- Keeps hair and grit out of the bearings at both ends of a floor robot's brush roller.
- Datum: the roller's axis and the flat end of the roller, 20 mm across.
- From that end rises a shoulder, 8.8 mm across and 1 mm high, which turns with the roller.
- At the drive end the shoulder's face lies level with that of a fixed round boss, 19.4 mm across, with a 12.6 mm hole that leads to the bearing.
- At the other end it meets a flat bearing block with a 6.75 mm bore, chamfered to 7.75 mm.
- The roller turns at 1,200 rpm, among dust, pet hair and some damp.
- The owner takes the roller out to clean it.
- 120,000 a year, two in each robot.

The gap is 1 mm high and one of its faces turns, so the seal has to rub lightly without a spring. Felt does that: it gives way, holds fine dust and needs no exact fit. It is cut from sheet with a die.

The washer is 1.5 mm thick, in soft felt. The shoulder keeps the faces 1 mm apart, so nothing would press a 1 mm washer on the fixed face and grit could creep past. The bearing block has up to 0.3 mm of end play, which the two washers take up. Each is then squeezed by (2 × 1.5 − 2 × 1 − 0.3) ÷ 2 = 0.35 mm, nearly a quarter of its thickness. How much that brakes the roller is still to be measured.

This asks something of two neighbours. The designer of the roller's ends, who takes the shoulder's height from `FELT_T`, is asked to give it a value of its own, 1 mm, or the gap would grow with the felt. The designer of the brush guard is asked for a 1.2 mm chamfer on the post that holds the bearing block, at the top of the side that faces the block. Until the guard is on, the felt pushes the block out by 2 × 0.5 = 1 mm, which is 0.7 mm into the post's way; the chamfer presses it home as the owner snaps the guard on.

The hole is 8.9 mm, 0.1 mm over the shoulder, so the washer slips on by hand and stays centred.

The outside has to cover the 12.6 mm hole at the drive end. At 18 mm it laps the fixed face by 2.7 mm all round, and stays 1 mm inside the roller's edge, where hair winds. At 1,200 rpm its rim moves at 0.009 × 126 = 1.1 m/s, which is slow for felt. The same washer covers the smaller bore at the other end.

CAD program (build123d, mm):

```python
"""Felt washer."""

from build123d import *

DRAFT = 0.6
SLIP = 0.1
CORE_R = 10
FELT_T = 1.5  # soft felt, unsqueezed; the roller's shoulder keeps the gap at 1
SHOULDER_D = 8.8


def discs(places, d):
    with BuildSketch() as s:
        with Locations(*places):
            Circle(d / 2)
    return s.sketch


def prism(sketch, start, end, draft=DRAFT, plane=Plane.XY):
    """The sketch drawn out from start to end along the plane's normal; it narrows by the draft as it goes."""
    solids = []
    for face in sketch if isinstance(sketch, list) else sketch.faces():
        solid = Solid.extrude(Pos(0, 0, start) * face, (0, 0, end - start))
        if draft:
            sides = [f for f in solid.faces() if abs(f.normal_at().Z) < 0.5]
            solid = solid.draft(sides, Plane((0, 0, start), z_dir=(0, 0, end - start)), draft)
        solids.append(plane.location * solid)
    return solids


def pad(sketch, start, end, draft=DRAFT, plane=Plane.XY):
    add(prism(sketch, start, end, draft, plane))


def pocket(sketch, start, end, draft=DRAFT, plane=Plane.XY):
    add(prism(sketch, start, end, draft, plane), mode=Mode.SUBTRACT)


def holes(places, d, mouth, end, draft=0, plane=Plane.XY):
    pocket([discs([p], d).face() for p in places], mouth, end, draft, plane)


with BuildPart() as p:
    pad(discs([(0, 0)], 2 * CORE_R - 2), 0, FELT_T, 0)
    holes([(0, 0)], SHOULDER_D + SLIP, -1, 2)

result = p.part
```
